- Front ring of a fan wheel: leads air from a fixed inlet ring into six blades and ties the blades together. Turns clockwise, seen from the inlet, at up to 1,400 rpm.
- Datum: the plane where the blades' outer ends meet it, on the axis.
- Inlet ring: 215 mm outside, lip ending 29 mm above the datum, carried by a sheet at 49 mm. Leave 2 to 3 mm radially, and overlap the lip.
- Blades: 1.2 mm sheet, leaning 9°, ending at 150.5 mm radius. Each has three 10 mm tabs, folded over on the inlet side: centres at 146, 133 and 121 mm radius and 44°, 32° and 19° (anticlockwise), running in plan at 110°, 98° and 87°; repeated every 60°.
- Each blade pulls outward with 150 N, shared with a back plate.
- Snap-on balance weights need a free outer edge.
- The wheel must pass a 350 mm opening and be light.
- Wiped with dilute isopropanol.
- 20,000 a year.

Air has to turn from axial to radial without leaving the wall, so the neck flows into the flat ring through 22 mm bends. Its bore is 220 mm, 2.5 mm clear of the inlet ring. It stands 34 mm high and overlaps the lip by 5 mm.

The material is 1.2 mm 5052-H32 aluminium: light, wipeable bare, and soft enough to draw. Its own spin stresses it little, about 1.4 MPa at 1,400 rpm. The neck is drawn as a cup and restruck, and the cup's bottom is trimmed off. The slots are pierced last, since drawing would distort them. Between the two bends the wall runs straight at 33°, which gives the punches for the innermost slots a nearly even surface.

The 18 slots are 10.4 × 1.7 mm. A leaning 1.2 mm blade takes up about 1.4 mm of that width. Three 4 × 6.5 mm slots locate the ring while the tabs are closed.

The outer edge, at 315 mm, is turned up 6 mm toward the inlet. That stiffens the ring and gives the balance weights their edge.

CAD program (CadQuery, mm):

```python
"""Shroud. Z is the wheel's axis, rising toward the inlet; the brief's datum lies at Z = SHROUD_Z, not at 0."""

from math import acos, cos, degrees, radians, sin, sqrt, tan
import cadquery as cq

WHEEL_D, DEPTH, SHEET = 315, 185, 1.2
SHROUD_Z, INLET_D, NECK_BEND = 151, 220, 22  # on the shroud's inner face
SLOPE_FOOT_R, SLOPE = 132, 33  # the neck's curve runs straight under the inner slots, for their punches
RIM_H, RIM_BEND = 6, 3
JIG_HOLES = 3
JIG_ANGLE = 80
SHROUD_JIG_R = 146
JIG_D = 4
JIG_SLOT_L = 6.5
BLADES = 6
CONE_OFFSET, CONE_BEARING, CONE_R, CONE_LEAN = 59, 117, 140.5, 9  # CONE_R: the hollow face at SHROUD_Z
FRONT_TABS = (146, 133, 121)
TAB_W = 10
SLOT_PLAY = 0.2
FRONT_SLOT_W = 1.7


def polar(radius, angle):
    return cq.Vector(radius * cos(radians(angle)), radius * sin(radians(angle)), 0)


CONE_AXIS = polar(CONE_OFFSET, CONE_BEARING)


def turned(*corners):
    """A solid of revolution about Z from corners (r, z) or (r, z, fillet radius)."""
    points = [corner[:2] for corner in corners]
    section = cq.Sketch().polygon(points + points[:1])
    for r, z, radius in (corner for corner in corners if len(corner) == 3):
        section = section.reset().vertices(cq.selectors.NearestToPointSelector((r, z, 0))).fillet(radius)
    return cq.Workplane("XZ").placeSketch(section.reset()).revolve(360, (0, 0, 0), (0, 1, 0))


def cone_radius(z):
    return CONE_R + (z - SHROUD_Z) * tan(radians(CONE_LEAN))


def on_blade(r, z):
    """The point in plan of the blade's hollow face at radius r and height z."""
    radius = cone_radius(z)
    spread = acos((r**2 - CONE_OFFSET**2 - radius**2) / (2 * CONE_OFFSET * radius))
    return CONE_AXIS + polar(radius, CONE_BEARING - degrees(spread))


def shroud_line(out):
    """From the inlet to the rim, `out` off the face that the blades meet."""
    neck, foot = INLET_D / 2 + out, SLOPE_FOOT_R + out * tan(radians(SLOPE / 2))
    rim, z = WHEEL_D / 2 - out, SHROUD_Z + out
    return [(neck, DEPTH), (neck, z + (foot - neck) * tan(radians(SLOPE)), NECK_BEND - out), (foot, z, NECK_BEND - out),
            (rim, z, RIM_BEND + SHEET - out), (rim, SHROUD_Z + RIM_H)]


def shroud_height(r):
    """The height of the inner face at radius r, from the slope to the flat."""
    flat_r = SLOPE_FOOT_R + NECK_BEND * tan(radians(SLOPE / 2))
    if r >= flat_r:
        return SHROUD_Z
    if r >= flat_r - NECK_BEND * sin(radians(SLOPE)):
        return SHROUD_Z + NECK_BEND - sqrt(NECK_BEND**2 - (flat_r - r) ** 2)
    return SHROUD_Z + (SLOPE_FOOT_R - r) * tan(radians(SLOPE))


def on_shroud(r):
    return on_blade(r, shroud_height(r))


def tab_slot(r):
    """The corners in plan of the slot for one blade's tab at radius r."""
    along = (on_shroud(r + 1) - on_shroud(r - 1)).normalized()
    reach = along * (TAB_W / 2 + SLOT_PLAY)
    start, end = on_shroud(r) - reach, on_shroud(r) + reach
    near, far = (cq.Vector(across / along.y, 0, 0) for across in (-SLOT_PLAY, FRONT_SLOT_W - SLOT_PLAY))
    return [start + near, start + far, end + far, end + near]


shroud = turned(*shroud_line(0), *shroud_line(SHEET)[::-1])

# Close on both sides: each blade goes in along its own lean.
slots = cq.Workplane("XY")
for r in FRONT_TABS:
    slots = slots.polyline(tab_slot(r)).close()
slots = slots.extrude(DEPTH)
for i in range(BLADES):
    shroud = shroud.cut(slots.rotate((0, 0, 0), (0, 0, 1), 360 * i / BLADES))

jig_slots = (
    cq.Workplane("XY")
    .polarArray(SHROUD_JIG_R, JIG_ANGLE, 360, JIG_HOLES)
    .slot2D(JIG_SLOT_L, JIG_D)
    .extrude(DEPTH)
)

result = shroud.cut(jig_slots)
```
